- Stops a drone's battery from sliding on the top plate.
- Battery: 58 × 30 mm underside, 75 g, lies crosswise. A strap 16 mm wide and 1.2 mm thick pulls it down.
- The strap passes through two slots in the plate, one ahead of the pad and one behind, with 16.9 mm of plate between them.
- Screw heads 1.3 mm high stand under the battery, the nearest 12.75 mm to each side of the centre line, and one on that line behind the rear slot, where the strap passes between head and battery. They mustn't press into it.
- Landings of 20 g.
- The plate is flat anodised aluminium.
- 60 a year.

Grip and height are both needed. Rubber sheet gives the grip, and 3 mm of it gives the height. A 2 mm sheet would lift the battery 0.7 mm above the bare screw heads before the strap squeezes it, yet the head behind the rear slot has the strap on top, and 1.3 + 1.2 = 2.5 mm. That head would press into the battery through the strap, by 0.5 mm. The 3 mm pad leaves 0.5 mm to spare there.

The slots limit the length. At 14 mm the pad keeps about 1.4 mm from each, so the strap doesn't rub its edge. Across, 15 mm stays within the strap's width, where the pressure is, and well inside the screw heads.

A landing presses with 0.075 × 196 = 15 N on about 207 mm², or 0.07 MPa, which is gentle for rubber.

It is glued to the plate, so it can't be lost when the battery is changed. Corners of 2 mm radius are slower to peel than square ones. A laser cuts the outline straight from sheet, and so few pieces don't justify a die.

The model, in FreeCAD:

```python
"""Grip pad."""

import FreeCAD as App
import Part
from FreeCAD import Vector

GRIP_PAD, GRIP_T = (15, 14), 3  # thicker than a screw head with the strap over it, 2.5

length, width = GRIP_PAD
box = Part.makeBox(length, width, GRIP_T, Vector(-length / 2, -width / 2, 0))
corners = [
    e for e in box.Edges
    if abs(e.Vertexes[0].Z - e.Vertexes[-1].Z) > GRIP_T / 2
]
pad = box.makeFillet(2, corners)

result = pad
Part.show(result)
```
